A temperature probe hangs into a chiller's tank from above, and this part holds it. The tank's roof is 1.2 mm stainless sheet with a 7 mm hole, on which this part is welded upright. Over the roof lie 21 mm of foam, with a 14.4 mm opening at its top. The probe is a 3 mm rod reaching 130 mm below its shoulder; under the shoulder it has an M8 × 1 thread 8 mm long, and above it a hexagon of 12 mm across flats, which a spanner must reach. Glycol vapour at -20 °C touches the inside. The probe's own weight, about 20 g, is the only lasting load. Yearly need is 1,000.

The probe has to be unscrewed without cutting foam, so the boss carries the thread up through the insulation. At 22 mm high it ends 1 mm above the 21 mm of foam.

It is turned from 304 bar, which welds to the roof without a change of metal and bears glycol vapour. The outside is 14 mm: the probe's hexagon measures 13.9 mm over its corners, so it seats fully, and the boss still passes the 14.4 mm opening. That leaves 3 mm of wall round the thread.

The 7 mm bore runs right through. It is the tapping size for M8 × 1 and matches the roof's hole. Only the top 10 mm is tapped, 2 mm more than the probe's thread, so the probe tightens on its shoulder and not at the thread's end. The weld lies 12 mm below the thread, which keeps most of the distortion away from it.

The model, in CadQuery:

```python
"""Sensor boss."""

import cadquery as cq

BOSS_H = 22
BOSS_TAPPED = 10
SENSOR_BOSS = (14, 8, 1)


def tapped_boss(d, size, pitch):
    return (
        cq.Workplane("XY")
        .circle(d / 2)
        .circle((size - pitch) / 2)
        .extrude(BOSS_H)
        .faces(">Z")
        .workplane(origin=(0, 0, BOSS_H))
        .hole(size, BOSS_TAPPED)
    )


result = tapped_boss(*SENSOR_BOSS)
```
